A square ram slides between small air pads in a cast housing. Some pads are fixed; the others must be pressed on by something elastic, which takes up small changes in the ram's width. This part carries two of those.

It lies across a window in the housing, on a milled flat 40 mm wide. An M6 thread waits on each side of the window, 160 mm apart. From the middle between them, the pads' studs, M12 x 1, stand at +33 and -33 mm. Each pad also has a 6 mm shoulder screw, at +50 and -16 mm, which must pass freely.

Each pad is to press with 700 N, and with up to 1,150 N when the machine brakes. A change of 0.02 mm in the ram's width should alter that by less than a fifth. The studs are turned to set the preload. Fifty a year.

I make the bar itself the spring: 176 x 30 x 6 mm, held by a screw at each end and bowed by the studs.

If its ends can tilt, 700 N on each stud bends it by about 0.66 mm there, so 0.02 mm of ram width changes the force by some 20 N. Held quite flat by its screws it would be stiffer, at about 120 N. Both are within the 140 N allowed.

The highest stress is beside a stud's hole, where 18 mm of width remain. With 47 mm from screw to stud, 700 N gives 33 N m and 305 MPa, and 1,150 N gives 500 MPa. Mild steel would stay bent, so I use 42CrMo4 plate that is sold quenched and tempered. It is cut by water jet and needs no heat treatment afterwards; a laser would leave a hard, brittle skin on its edges, bad for the taps and for a spring.

The studs' threads are tapped through the 6 mm, which gives six turns at 1 mm pitch. Holes of 7 mm pass the shoulder screws. Tumbling removes the edges from which cracks could start.

The part in OpenSCAD (millimetres):

```openscad
// Front pad spring.

$fn = 96;

PAD_PAIR = 66;
KEEPER_Y = 17;
KEEPER_D = 6;
PAD_SPRING_L = 176;
PAD_SPRING_W = 30;
PAD_SPRING_T = 6;
PAD_SPRING_SCREWS = 160;
STUD_D = 12;
CLEAR_6 = 6.6;
CORNER_R = 3;

PADS = [PAD_PAIR / 2, -PAD_PAIR / 2];  // the pads' places across the ram's front face, which lie along y here

module rounded_rectangle(w, l, r) {
    offset(r = r)
        square([w - 2 * r, l - 2 * r], center = true);
}

module spring() {
    linear_extrude(height = PAD_SPRING_T)
        difference() {
            rounded_rectangle(PAD_SPRING_W, PAD_SPRING_L, CORNER_R);

            for (y = [-PAD_SPRING_SCREWS / 2, PAD_SPRING_SCREWS / 2])
                translate([0, y])
                    circle(d = CLEAR_6);

            for (y = PADS) {
                translate([0, y + KEEPER_Y])
                    circle(d = KEEPER_D + 1);
                translate([0, y])
                    circle(d = STUD_D);
            }
        }
}

spring();
```
